The extractor's housing hangs on one vertical screw, and a fitter turns it by hand to set the working height. Design that screw; 40 a year.

Datum is the underside of the column's cap, a 15 mm plate with a reamed 20 mm hole. On the cap lies a thrust ball bearing, bore 20 mm and 10 mm high. The screw hangs from this and must be held down as well as up. Two locknuts, M20 x 1.5 and 10 mm high each, are in stock.

The housing carries a bronze nut block, 40 mm long and threaded to suit your screw. It travels 300 mm, and at the top it touches the cap. At the bottom it needs a positive stop on the screw.

The load is 2.5 kN downwards and must stay put when the fitter lets go. The fitter's crank handle fits 13 mm flats at the top. Expect dust and spray.

The screw hangs in tension, so buckling does not matter and self-locking picks the thread. M24 x 3 has a lead angle of 2.5°, far below the friction angle of steel on bronze, so the load cannot run down. At a friction of 0.15 the thread asks about 6 N m, easy by hand.

The threaded part is 339.7 mm long: the nut's 40 mm plus 300 mm of travel, less 0.3 mm of play under the cap. Its shoulder keeps the screw from rising. Above it come a 20 mm journal through the cap and into the bearing, a 17.5 mm relief groove, and 23 mm of M20 x 1.5 for the two locknuts. The groove is the weakest section, at 2,500 / 240 = 10 MPa.

The top is 17 mm in diameter with two milled flats, 13 mm across. They are 8 mm long and then run out over 4.5 mm with the cutter's radius, so the handle bears on 8 mm. An M10 thread in the lower end takes an M10 x 20 screw and a thick washer, 28 mm outside and 4 mm thick, as the bottom stop. A plain M10 washer, 20 mm outside, would slip through the nut. Running onto the stop drags the screw in its loosening direction, so it is set with thread locker. The screw is turned from bright C45 bar. Bare, it would rust in the spray, so it gets a water-resistant grease all over when it is fitted, except in the M10 hole, which stays dry for the thread locker. The fitter wipes off the dust and greases the screw again before each setting, and at least once a month. Even at a friction of 0.1 the friction angle is 5.7°, and the load stays put.

The model, in FreeCAD:

```python
"""Height screw, upright: z = 0 is its lower end, and the underside of the column's cap lies at z = 340."""

import FreeCAD as App
import Part
from FreeCAD import Vector

PITCH = {3: 0.5, 4: 0.7, 5: 0.8, 6: 1, 8: 1.25, 10: 1.5, 12: 1.75, 16: 2, 24: 3}  # ISO 261, coarse
LEAD_IN = 0.5  # chamfer at seats and on turned edges
LIFT = 300
PEDESTAL_H = 385
PAD = (80, 30, 15)
BASE = (500, 680, 20)
RAIL = (55, 335, 30)
FOOT = (480, 310, 20)
POST = (28, 120, 970)
SCREW_D = 24
JOURNAL_D = 20
SCREW_FLATS = (13, 14)
NUT = (70, 40, 40)  # across, along the screw, deep
STOP_THREAD = (10, 20)
BASE_Z = PEDESTAL_H + PAD[2]
RAIL_Z = BASE_Z + BASE[2]
FOOT_Z = RAIL_Z + RAIL[2]
POST_Z = FOOT_Z + FOOT[2]
CAP_Z = POST_Z + POST[2]
NUT_Z = CAP_Z - LIFT - NUT[1] / 2
SCREW_Z = NUT_Z - NUT[1] / 2
HEIGHT_SCREW = [(SCREW_D, CAP_Z - SCREW_Z - 0.3), (JOURNAL_D - 0.04, 21.3), (17.5, 4), (JOURNAL_D, 23), (17, SCREW_FLATS[1])]


def both(size, middle=0):
    return (middle - size / 2, middle + size / 2)


def drilled(d, depth):
    return Part.makeCylinder(d / 2, depth)


def tapped(d, depth):
    """A blind thread; the tap drill goes three pitches further."""
    return drilled(d, depth).fuse(drilled(round(d - PITCH[d] + 0.01, 1), depth + 3 * PITCH[d]))


def length_of(steps):
    return sum(length for _, length in steps)


def is_groove(steps, k):
    return 0 < k < len(steps) - 1 and steps[k][1] <= 4 and all(steps[j][0] - steps[k][0] > 1 for j in (k - 1, k + 1))


def contour(steps):
    """Radius and height along turned steps (diameter, length), with a lead-in at each free edge."""
    points, z = [], 0
    for k, (d, length) in enumerate(steps):
        ends = []
        for j, at, way in ((k - 1, z, 1), (k + 1, z + length, -1)):
            free = not 0 <= j < len(steps) or d - steps[j][0] > 2 * LEAD_IN and not is_groove(steps, j)
            ends += [(d / 2 - LEAD_IN, at), (d / 2, at + way * LEAD_IN)][::way] if free else [(d / 2, at)]
        points, z = points + ends, z + length
    return points


def turned(outside):
    """A turned body that stands on z = 0."""
    points = [Vector(r, 0, z) for r, z in contour(outside) + [(0, length_of(outside)), (0, 0)]]
    section = Part.Face(Part.makePolygon(points + points[:1]))
    return section.revolve(Vector(0, 0, 0), Vector(0, 0, 1), 360)


top = length_of(HEIGHT_SCREW)
screw = turned(HEIGHT_SCREW)  # bright C45, greased all over against rust

# flats for the crank handle, as an end mill leaves them
mill_r = 12 / 2
x = -JOURNAL_D
z = top - SCREW_FLATS[1] + mill_r
for y in both(SCREW_FLATS[0] + 12):
    start, end = Vector(x, y - mill_r, z), Vector(x, y + mill_r, z)
    arc = Part.Arc(start, Vector(x, y, z - mill_r), end).toShape()
    sides = Part.makePolygon([end, Vector(x, y + mill_r, top + 5), Vector(x, y - mill_r, top + 5), start])
    slot = Part.Face(Part.Wire([arc] + sides.Edges))
    screw = screw.cut(slot.extrude(Vector(2 * JOURNAL_D, 0, 0)))

screw = screw.cut(tapped(*STOP_THREAD))

result = screw
Part.show(result)
```
